Job: close the outer end of a drone's wing and give the separate wing tip a face to be joined to. The air load on the tip is about 5 N, and a carbon tube takes its bending.

Datum: the tube's axis where it crosses the rib. The tube is 14 mm thick, swept back 29° and rising 4.5° outward, and must be free to slide as the plastic grows.

The leading edge lies 70 ahead. The front of the aileron's spar is 116 aft, and the rib must stop there. The wing is 29 thick here, with 1.4 mm ASA shells. The strip behind the leading edge's seam ends just inboard of the rib.

A lead for the position light passes 22 to 26 ahead and 3 above. The wing tip has an opening of 64 x 12, centred 54 aft and 4 above, which should stay open. Quantity: 100 a year.

A flat plate is enough, since the tube carries the bending and the rib only joins edges. I cut it by laser from 2 mm ASA, the shells' own material, so glue and heat growth match.

The tube crosses at a slant, so its hole is an ellipse of 18.2 x 15.2 mm. Through 2 mm of sheet the tube shifts sideways by 1.1 mm, and a round hole with a close fit would jam it. A closer ellipse of 17.7 x 14.6 mm would jam it too: the tube's rise tips its section by 9°, and it would overlap the hole's edge by 0.07 mm at two places. The wider hole leaves 0.2 mm at the tightest place.

The seam strip ends short of the rib, so the nose runs to the leading edge and the tip is supported all round its front. The rear is cut square just ahead of the aileron's spar, with room for glue. A front window of 32 x 13 mm passes the light's lead. The rear window repeats the tip's opening of 64 x 12 mm.

The part in FreeCAD (millimetres):

```python
"""Tip rib, flat on XY: X forward, Y up.

The origin is the drone's nose at ground level; the tube's axis, the brief's datum, crosses at X -541.6, Y 424.9.
In the tables, x is the distance from the drone's middle and s the distance aft of its nose.
"""

import math
import FreeCAD as App
import Part
from FreeCAD import Vector

WATERLINE = 383  # widest line of body and inner wing, above the ground
EDGE = 2.8
LEADING = [(0, 0), (28, 4), (57, 26), (80, 68), (100, 120), (122, 168), (153, 208), (198, 234), (245, 247), (300, 254), (400, 257), (500, 257), (580, 257), (610, 258), (640, 266), (678, 291), (760, 355), (905, 472), (930, 492)]  # x, s
TRAILING = [(0, 830), (35, 816), (62, 780), (82, 742), (102, 708), (140, 665), (192, 631), (251, 612), (300, 604), (365, 599), (490, 597), (570, 597), (605, 599), (640, 607), (678, 622), (760, 658), (905, 722), (930, 733)]  # x, s
DIHEDRAL = [(0, 0), (250, 0), (450, 3), (600, 8), (680, 15), (905, 41), (930, 44)]  # x, rise
THICKNESS = [(0, 46), (300, 46), (500, 45), (640, 42), (905, 28), (930, 26)]  # x, wing thickness
CAMBER = 0.2  # of the thickness
SHELL = 1.4
RIB = 2
GLUE = 0.15
TIP = (904, [(510, 427, 32, 13), (596, 429, 64, 12)])  # x, windows: s, z, length, height
SWEPT_SPAR = ((616, 382, 399), 14, 350)  # start (x, s, z), diameter, length; parallel to the aileron's hinge
AILERON = ((678, 538, 411.5), 29, 4.5)
NOSE_R = 2.2


def curve(rows):
    """A batten through the second column of a table, over its first column: a natural cubic spline."""
    xs, ys = zip(*sorted(rows))
    steps = [b - a for a, b in zip(xs, xs[1:])]
    rates = [(b - a) / h for a, b, h in zip(ys, ys[1:], steps)]
    bends = [0.0] * len(xs)
    for _ in range(30):
        for k in range(1, len(steps)):
            bends[k] = (6 * (rates[k] - rates[k - 1]) - steps[k - 1] * bends[k - 1] - steps[k] * bends[k + 1]) / (2 * (steps[k - 1] + steps[k]))

    def value(x):
        k = min(max(sum(a <= x for a in xs) - 1, 0), len(steps) - 1)
        t = (x - xs[k]) / steps[k]
        return (1 - t) * ys[k] + t * ys[k + 1] + (((1 - t) ** 3 - (1 - t)) * bends[k] + (t**3 - t) * bends[k + 1]) * steps[k] ** 2 / 6

    return value


def solve(f, a, b):
    """Where f changes its sign between a and b."""
    rising = f(a) < f(b)
    for _ in range(36):
        a, b = ((a + b) / 2, b) if (f((a + b) / 2) < 0) == rising else (a, (a + b) / 2)
    return (a + b) / 2


def spread(a, b, count):
    return [a + (b - a) * k / (count - 1) for k in range(count)]


def cos(degrees):
    return math.cos(math.radians(degrees))


def both_sides(rows):
    return [(-x, s) for x, s in rows[1:]] + rows


leading = curve(both_sides(LEADING))
trailing = curve(both_sides(TRAILING))
rise = curve(DIHEDRAL)
thickness = curve(THICKNESS)


def naca(f):
    """Half thickness of a four-digit aerofoil of thickness 1, at the fraction f of its chord."""
    return 5 * (0.2969 * math.sqrt(f) - 0.126 * f - 0.3516 * f**2 + 0.2843 * f**3 - 0.1036 * f**4)


def chordwise(t):
    """Fraction of the chord, for t from 0 at the nose to 1 or -1 at the trailing edge: close steps at both ends."""
    return (1 - cos(168 * t)) / (1 - cos(168))


def skin_z(x, f, up):
    """Height of the upper (up = 1) or lower skin, at the fraction f of the chord."""
    wing = thickness(x) * (naca(f) + up * CAMBER * 4 * f * (1 - f))
    return WATERLINE + rise(x) + up * (wing + EDGE / 2 * f)


def skin_point(x, t):
    """t runs round the section at x: from -1 at the lower trailing edge over the nose to 1 at the upper."""
    f = chordwise(t)
    s = leading(x) + (trailing(x) - leading(x)) * f
    return Vector(x, -s, skin_z(x, f, 1 if t > 0 else -1))


def closed(points):
    """A section: one spline round the nose, shut by the trailing edge."""
    spline = Part.BSplineCurve()
    spline.interpolate(Points=points, Parameters=[float(k) for k in range(len(points))])
    return Part.Wire([spline.toShape(), Part.makeLine(points[-1], points[0])])


def under_skin(x, t, depth, half=0):
    """The point depth under the skin; half is half the thickness of a square-edged rib that must stay inside."""
    along = skin_point(x, min(t + 0.004, 1)) - skin_point(x, max(t - 0.004, -1))
    out = Vector(0, along.z, -along.y)
    out.normalize()
    lean = out.dot(skin_point(x + 1, t) - skin_point(x - 1, t)) / 2
    return skin_point(x, t) - out * (depth * math.hypot(1, lean) + half * abs(lean))


def wing_section(x, depth, half=0):
    end = solve(lambda t: (skin_point(x, t) - skin_point(x, -t)).Length - 2 * depth - 2, 0.5, 1)
    return [under_skin(x, t, depth, half) for t in spread(-end, end, 33)]


def at(x, s, z):
    return Vector(x, -s, z)


x, windows = TIP
thick = RIB
hinge = App.Rotation(Vector(0, 0, 1), -AILERON[1]) * App.Rotation(Vector(0, 1, 0), -AILERON[2])
along = hinge.multVec(Vector(1, 0, 0))

# Seen from the right: the wing's section, with holes for the spars that pass.
outline = Part.Face(closed([Vector(p.y, p.z, 0) for p in wing_section(x, SHELL + GLUE / 2, RIB / 2)]))
plate = outline.extrude(Vector(0, 0, thick))

cuts = []
for s, z, length, height in windows:
    window = Part.makeBox(length, height, thick, Vector(-s - length / 2, z - height / 2, 0))
    corners = [e for e in window.Edges if e.BoundBox.ZLength > thick / 2]
    cuts.append(window.makeFillet(5, corners))

centre = at(*SWEPT_SPAR[0]) + along * ((x - SWEPT_SPAR[0][0]) / along.x)
ellipse = Part.Ellipse(Vector(centre.y, centre.z, 0), SWEPT_SPAR[1] / 2 / along.x + 1.07, SWEPT_SPAR[1] / 2 + 0.6)  # wide enough for the tube's section, which its rise tips
cuts.append(Part.Face(Part.Wire(ellipse.toShape())).extrude(Vector(0, 0, thick)))

aft = -AILERON[0][1] + (x - RIB / 2 - AILERON[0][0]) * along.y / along.x + (NOSE_R + RIB + GLUE) / cos(AILERON[1])
cuts.append(Part.makeBox(200, 1200, thick, Vector(aft - 200, -600, 0)))

for tool in cuts:
    plate = plate.cut(tool)

result = plate
Part.show(result)
```
